A robot's pedestal is a mild steel drum, 1,010 mm outside with a 10 mm wall, and this ring joins its lower end to a concrete floor. Ten bonded M24 anchors stand evenly spaced on a 1,140 mm circle about the drum's axis. The robot and pedestal weigh about 1.8 t; in the worst case, a full-speed overrun against an end stop, they tip the ring with 90 kNm. It must stay inside a 1,450 mm circle, where people walk past its edge, and 400 are needed a year.

The tipping moment decides the thickness. The most loaded anchor pulls 4·90/(10·1.14) = 32 kN, 65 mm outside the drum. Spread over its 317 mm share of the drum's circumference, that bends 25 mm plate to about 62 MPa. Plate of 12 mm would reach 270 MPa and yield.

I use S235, which welds to the drum without preparation, and flame-cut the ring from plate. The outside is 1,280 mm, which leaves 57 mm of steel beyond each anchor hole. The inside is 880 mm, so the ring runs 55 mm inward of the drum's wall and the floor bears on both sides of it. The ten holes are 25 mm, drilled in a jig. The upper outer edge has a 1 mm chamfer for people's sake. Paint goes on after welding.

CAD program (FreeCAD, mm):

```python
"""Foot ring."""

import math

import FreeCAD as App
import Part
from FreeCAD import Vector

EDGE_BREAK = 1


def polar(radius, angle):
    return radius * math.cos(math.radians(angle)), radius * math.sin(math.radians(angle))


def ring(d, count):
    return [polar(d / 2, 360 * k / count) for k in range(count)]


FOOT_RING = (1280, 880, 25)
ANCHORS = ring(1140, 10)
ANCHOR_HOLE = 25

outer, inner, height = FOOT_RING

part = Part.makeCylinder(outer / 2, height)
top_edge = [
    e for e in part.Edges
    if isinstance(e.Curve, Part.Circle) and e.CenterOfMass.z > height / 2
]
part = part.makeChamfer(EDGE_BREAK, top_edge)

bore = Part.makeCylinder(inner / 2, height + 2, Vector(0, 0, -1))
anchor_holes = [
    Part.makeCylinder(ANCHOR_HOLE / 2, height + 2, Vector(x, y, -1))
    for x, y in ANCHORS
]
result = part.cut([bore] + anchor_holes)
Part.show(result)
```
